An upright partition inside a closed electronic unit, carrying fan, choke, cover switch and cables. Seen from the front, x is to the right and y up, from the centre of its four M3 mounting threads at (±52,±40). These lie in the ends of two cooled plates.

- Fan: 80 square, air passage 76, at (0,30), M4 on 71.5 square.
- Choke: 67 across, on one M4 bolt at (0,−53).
- Switch, on the back: M3 at (11.1,118.2) and (−11.1,107.9).
- Cable anchors, M4: in front (68,40), (45,100), (−36,100), (−62,50), (−74,62); on the back (−56,103), (90,24).
- Cables pass through at (72,66), (−28,−20), (−78,113), in grommets for 12 mm holes.

The case leaves x ±118 and y up to 131. Fan and choke weigh under 1 kg together. Air to 60 °C. Quantity: 1,000 a year.

Everything mounts square to one plane, so a flat plate is enough: 2 mm 5052, laser cut and left bare, without a bend.

The main field is 120 mm wide and runs from y −88 to 125, just enough for choke, fan and switch above one another. Two wings reach out to x 100 and x −92, only where cable anchors and grommets need them; the rest stays open.

Two millimetres of sheet hold fewer than three M4 threads. So the screws get pressed-in nuts instead: twelve holes of 5.4 mm for M4 and two of 4.2 mm for M3. The fan's opening is 76.4 mm, which still leaves almost 10 mm of metal to its screw holes. The four mounting holes are countersunk, and all outline corners have 4 mm radius.

The part in CadQuery (millimetres):

```python
"""Front bulkhead. Its wings carry the leads of fan, gate drive and interlocks."""

import cadquery as cq

SIDES = (-1, 1)


def grid(dx, dy):
    return [(i * dx / 2, j * dy / 2) for i in SIDES for j in SIDES]


T = 2
SINK_D, SINK_HOLE = 6.3, 3.7
CLINCH = {"M3": (4.2, 6.3, 1.5), "M4": (5.4, 7.9, 2)}  # shank, body, height
BLOCK_W = 72
COLD_T = 20
WEB_T = 8
EDGE_PITCH = 80
BULKHEAD_HOLES = grid(BLOCK_W + 2 * COLD_T - WEB_T, EDGE_PITCH)
INTERLOCK_Y = 113
INTERLOCK_HOLES = [(-11.1, 5.15), (11.1, -5.15)]
FRONT_BULKHEAD = ((-60, -88), (60, 125))
FAN_Y = 30
FAN_BORE = 76.4
FAN_HOLES = grid(71.5, 71.5)
CHOKE_Y = -53
MOUNT_REACH = 10
GROMMET_HOLE = 12
FRONT_TIES = {"fan": (68, 40, 180), "over right": (45, 100, 180), "over left": (-36, 100, 180), "chamber": (-62, 50, -90), "trunk": (-74, 62, 90)}
FRONT_BACK_TIES = {"cover": (-56, INTERLOCK_Y - MOUNT_REACH, 180), "drive": (90, 24, -90)}
FRONT_WINGS = [((50, 15), (100, 80)), ((-92, 38), (-50, 125))]
FRONT_GROMMETS = [(72, 66), (-28, -20), (-78, INTERLOCK_Y)]  # plate thermostat, chamber thermostat, cover switch


def tie_holes(*ties):
    return [(x, y) for group in ties for x, y, _ in group.values()]


FRONT_NUTS = {"M4": [(x, FAN_Y + y) for x, y in FAN_HOLES] + [(0, CHOKE_Y)] + tie_holes(FRONT_TIES), "M3": [(-x, INTERLOCK_Y + y) for x, y in INTERLOCK_HOLES]}


def plate(low, high):
    (x0, y0), (x1, y1) = low, high
    return cq.Workplane("XY").box(x1 - x0, y1 - y0, T, centered=False).translate((x0, y0, -T))


holes = {CLINCH["M4"][0]: FRONT_NUTS["M4"] + tie_holes(FRONT_BACK_TIES), CLINCH["M3"][0]: FRONT_NUTS["M3"],
         FAN_BORE: [(0, FAN_Y)], GROMMET_HOLE: FRONT_GROMMETS}

bulkhead = plate(*FRONT_BULKHEAD)
for wing in FRONT_WINGS:
    bulkhead = bulkhead.union(plate(*wing))
bulkhead = bulkhead.edges("|Z").fillet(4)

for d, points in holes.items():
    bulkhead = bulkhead.faces(">Z").workplane(origin=(0, 0, 0)).pushPoints(points).hole(d)

result = (
    bulkhead.faces(">Z").workplane(origin=(0, 0, 0))
    .pushPoints(BULKHEAD_HOLES)
    .cskHole(SINK_HOLE, SINK_D, 90)
)
```
